This is the flat top cover of a desert robot. It shades the frame and carries a 0.23 kg solar panel.

Datum: deck centre, x rearward, y right, in mm.
- M5 supports, 10 across: (-265, ±70), (-265, ±270), (-170, -270), (-110, 270), (35, -270), (120, 270), (-25, 50), (280, ±200). They stand on an aluminium frame.
- Panel 150 × 315, centred at (-48, -140), M3 holes at ±38 and ±150.5 from there; its lead drops at (7, -215).
- Posts 20 square pass through at (-223, ±70), (-223, ±270), (55, -270) and (280, -270).
- Straw mats pass at x -224 to -199, between the front posts; another at x 71 to 251, y -258 to -236.
- Press: x 153 to 193, y ±14, and a sleeve at (218, -30). Lift, over which the deck is lowered: x -96 to -15, y 124 to 154.

Stay within ±334. Strong sun, 40 K swings. Ten a year.

A light cover with many openings and almost no load suits a laser-cut sheet. White acrylic, 3 mm thick, reflects the sun and needs no paint.

- At 600 × 600 mm it covers the frame and stays inside the limit.
- Acrylic grows more than aluminium: 545 mm × 47 × 10⁻⁶ × 40 K = 1.0 mm over the supports' length. The 7 mm holes give an M5 screw 1 mm all round, and the 10 mm supports still leave a seat.
- Each front pair of posts shares one opening with its mat. The left one runs out to the edge.
- The press window is 105 × 150 mm and the lift's 89 × 78, with room for leads.
- Corners have a 3 mm radius, because acrylic cracks from sharp ones.

The side notch goes in to y -230 (`NOTCH_Y`), because mat from a full roll reaches y -236. That leaves the mat 6 mm; a notch that ended at y -243 would overlap it by 7 mm, and the mat would rub the edge until the roll shrinks.

CAD program (CadQuery, mm):

```python
"""Deck."""

import cadquery as cq

HALF = 10
CLEAR = {3: 3.4, 4: 4.5, 5: 5.5, 6: 6.6, 8: 8.4}
SIDE_Y, INNER_Y = 270, 70
NOSE_X = -265
CROSS_X = -25
REAR_X = 280
DECK = 600
DECK_T = 3
DECK_HOLE = 7  # the acrylic grows more than the frame in the sun
MAT_SLOT_X, MAT_SLOT_Y = (-237, -193), (57, 284)
NOTCH_X, NOTCH_Y, CORNER_Y = (44, 262), -230, -258  # mat from a full roll reaches y -236
MAST_WINDOW, LIFT_WINDOW = ((150, 255), (-75, 75)), ((-97, -8), (97, 175))
DECK_SCREWS = [*((NOSE_X, s * y) for s in (-1, 1) for y in (INNER_Y, SIDE_Y)), (-170, -SIDE_Y), (-110, SIDE_Y), (35, -SIDE_Y), (120, SIDE_Y), (CROSS_X, 50), (REAR_X, -200), (REAR_X, 200)]
PANEL_AT = (-48, -140)
PANEL_HOLES = (76, 301)
PANEL_LEAD = (55, -75)
PLATE_Y = SIDE_Y + HALF


def outline(points, radius):
    """A polygon with rounded corners, as thick as the deck."""
    return cq.Workplane("XY").polyline(points).close().extrude(DECK_T).edges("|Z").fillet(radius)


def window(xs, ys, radius):
    return outline([(xs[0], ys[0]), (xs[1], ys[0]), (xs[1], ys[1]), (xs[0], ys[1])], radius)


def holes(d, places, at=(0, 0)):
    """Round pins at the places, to be cut from the deck."""
    return cq.Workplane("XY", origin=(*at, 0)).pushPoints(places).circle(d / 2).extrude(DECK_T)


def corners(size):
    return [(sx * size[0] / 2, sy * size[1] / 2) for sx in (-1, 1) for sy in (-1, 1)]


edge = DECK / 2
part = outline([(-edge, -PLATE_Y), (MAT_SLOT_X[0], -PLATE_Y), (MAT_SLOT_X[0], -MAT_SLOT_Y[0]), (MAT_SLOT_X[1], -MAT_SLOT_Y[0]), (MAT_SLOT_X[1], -edge),
                (NOTCH_X[0], -edge), (NOTCH_X[0], NOTCH_Y), (NOTCH_X[1], NOTCH_Y), (NOTCH_X[1], CORNER_Y), (edge, CORNER_Y), (edge, edge), (-edge, edge)], 3)
for opening in ((MAT_SLOT_X, MAT_SLOT_Y), MAST_WINDOW, LIFT_WINDOW):
    part = part.cut(window(*opening, 3))

result = (
    part
    .cut(holes(DECK_HOLE, DECK_SCREWS))
    .cut(holes(CLEAR[3], corners(PANEL_HOLES), PANEL_AT))
    .cut(holes(12, [PANEL_LEAD], PANEL_AT))  # way for the panel's lead
)
```
